Two parallel plates carry a robot's upper arm. Design one that serves on either side.

Datum: shoulder centre, x rearward, z up, in mm. The inner face is 54 from the arm's middle; the elbow pivot's flange bears at 62.
- Top block: at z -114, M4 screws from above at x 0 and ±26.
- Elbow pivot: 28 across, at (-61, -499), four M4 screws on a 41 circle, at 45° to x and z.
- Motor: its 72 end stands in one plate at (0, -212). A 28 wide plug and cables come from above, up to z -134.
- M5 screws into inner parts: (±28, -156), (-14, -270), (-19, -326), (-19, -390), (32, -296).
- M3 cover screws, from the elbow: 68 circle at 30, 150, 270°; (2, 66), (36, 58), (3.9, 116.4), (8.8, 131.6).

The pair takes 232 N m, fore and aft. 200 a year.

The two given faces make the plate 8 mm thick. It is milled from 6061-T6 from both faces; the M4 threads in its top edge are drilled in a jig, 12 mm deep.

The motor decides the width. Its end needs a 76 mm hole, so the waist is 96 mm wide and keeps 10 mm of metal on each side. Half of 232 N m on strips 86 mm apart gives 1.35 kN in each, and over 10 x 8 mm that is 17 MPa; the pocketed part below sees about 20. A 34 mm slot runs up from the hole for plug and cables.

Below the waist the plate leans forward to the elbow and ends in a 42 mm radius round the pivot. Four pockets there with a 2 mm floor save weight; one of them also has a hole 34 mm wide.

To serve on either side, the pivot's bore has a lead-in on both faces, and the threads for pivot and covers go right through.

The model, in CadQuery:

```python
"""Arm plate. The same on both sides of the upper arm; y = 0 is its middle."""

import math
import cadquery as cq

ELBOW_CRANK, UPPER_ARM = 61, 499  # the elbow lies so far ahead of the shoulder, and below it
ARM_HEAD_Z = (-114, -100)
ARM_PLATE_Y = (54, 62)
J4_DROP = 212
ARM_HEAD_BOLTS, MOUNT_POSTS = (-26, 0, 26), [(-28, 56), (28, 56), (-14, -58)]
ARM_WEB_X, ARM_WEB_BOLTS, ARM_TIE = -19, (-390, -326), (32, -296)
CUP_SCREWS, TONGUE_SCREWS = 68, [(2, 66), (36, 58)]
GUARD = [(-32, 112), (-32, 128)]  # screws of a cover over the cord by which the motor turns the elbow, measured along the cord's front run
LARGE_DRUM = 40  # pitch
ARM_PULLEY = 100
ENCODER_BORE = 28
PITCH = {4: 0.7}
CLEAR = {5: 5.5}
LEAD_IN = 0.4


def polar(r, degrees):
    return r * math.cos(math.radians(degrees)), r * math.sin(math.radians(degrees))


def circle_of(pcd, count, start=None):
    """A bolt circle; one with an even number of holes straddles the x axis."""
    start = (0 if count % 2 else 180 / count) if start is None else start
    return [polar(pcd / 2, start + 360 * k / count) for k in range(count)]


def tangents(circles):
    """Where a line that runs anticlockwise round circles (x, y, r) leaves each and meets the next; it passes outside one of negative r."""
    runs = []
    for (x0, y0, r0), (x1, y1, r1) in zip(circles, [*circles[1:], circles[0]]):
        a = math.atan2(y1 - y0, x1 - x0) - math.acos((r0 - r1) / math.hypot(x1 - x0, y1 - y0))
        runs.append(((x0 + r0 * math.cos(a), y0 + r0 * math.sin(a)), (x1 + r1 * math.cos(a), y1 + r1 * math.sin(a))))
    return runs


def hull(workplane, circles):
    runs = tangents(circles)
    line = workplane.moveTo(*runs[0][0])
    for (_, b), (c, _) in zip(runs, [*runs[1:], runs[0]]):
        line = line.lineTo(*b).tangentArcPoint(c, relative=False)
    return line.close()


ELBOW_AT = (-ELBOW_CRANK, -UPPER_ARM)
MOUNT_HOLES = [(x, z - J4_DROP) for x, z in MOUNT_POSTS]
WEB_HOLES = [(ARM_WEB_X, z) for z in ARM_WEB_BOLTS]
TRUNNION_SCREWS = circle_of(41, 4)
CUP_PLACES = circle_of(CUP_SCREWS, 3, 30)
FRONT_SPAN = tangents([(0, 0, ARM_PULLEY / 2), (ELBOW_CRANK, UPPER_ARM - J4_DROP, LARGE_DRUM / 2)])[1]
GUARD_LEAN = math.pi - math.atan2(FRONT_SPAN[1][1], FRONT_SPAN[1][0])
GUARD_SCREWS = [(round(x * math.cos(GUARD_LEAN) + z * math.sin(GUARD_LEAN), 1),
                 round(z * math.cos(GUARD_LEAN) - x * math.sin(GUARD_LEAN), 1)) for x, z in GUARD]


def at_elbow(points):
    return [(x + ELBOW_AT[0], z + ELBOW_AT[1]) for x, z in points]


thick = ARM_PLATE_Y[1] - ARM_PLATE_Y[0]
side = cq.Workplane("XZ", origin=(0, thick / 2, 0))  # the +y face, looking into the plate

plate = hull(side, [(35, ARM_HEAD_Z[0] - 1, 1), (-35, ARM_HEAD_Z[0] - 1, 1), (-28, -170, 20), (-28, -255, 20), (-84, -310, -40),
                    (*ELBOW_AT, 42), (20, -304, 20), (28, -255, 20), (28, -170, 20)]).extrude(thick)
plate = plate.pushPoints([(0, -J4_DROP)]).circle(76 / 2).cutBlind(thick)
plate = plate.cut(hull(side, [(-21, -358, 17), (-24, -362, 17)]).extrude(thick))

for corners in ([(-4, -259), (-4, -279), (-37, -279), (-35, -317), (22, -317), (22, -287), (35, -287), (39, -247)],  # pockets, with a floor of 2
                [(-42, -335), (-47, -382), (8, -382), (22, -335)], [(-62, -398), (-72, -426), (-8, -435), (3, -398)],
                [(-76, -439), (-87, -472), (-20, -472), (-13, -447)]):
    plate = plate.cut(side.polyline(corners).close().extrude(thick - 2).edges("|Y").fillet(5))

# for the drive's socket and its cables
window = [(-17, -J4_DROP), (17, -J4_DROP), (17, -134), (-17, -134)]
plate = plate.cut(side.polyline(window).close().extrude(thick).edges("|Y").fillet(10))

# the encoder's bore, with a lead-in at both ends
plate = (
    plate.pushPoints([ELBOW_AT]).circle(ENCODER_BORE / 2).cutBlind(thick)
    .edges("%CIRCLE").filter(lambda e: abs(e.radius() - ENCODER_BORE / 2) < 1e-4)
    .chamfer(LEAD_IN)
)

plate = (
    plate.pushPoints([*MOUNT_HOLES, *WEB_HOLES, ARM_TIE]).circle(CLEAR[5] / 2).cutBlind(thick)
    .pushPoints(at_elbow(TRUNNION_SCREWS)).circle(4 / 2).cutBlind(thick)
    .pushPoints(at_elbow([*CUP_PLACES, *TONGUE_SCREWS, *GUARD_SCREWS])).circle(3 / 2).cutBlind(thick)
)

# tapped holes in the head, each with its core drilled deeper
head_bolts = [(x, 0) for x in ARM_HEAD_BOLTS]
plate = (
    plate.copyWorkplane(cq.Workplane("XY", origin=(0, 0, ARM_HEAD_Z[0])))
    .pushPoints(head_bolts).hole(4, 12)
    .pushPoints(head_bolts).hole(4 - PITCH[4], 12 + 3 * PITCH[4])
)

result = plate
```
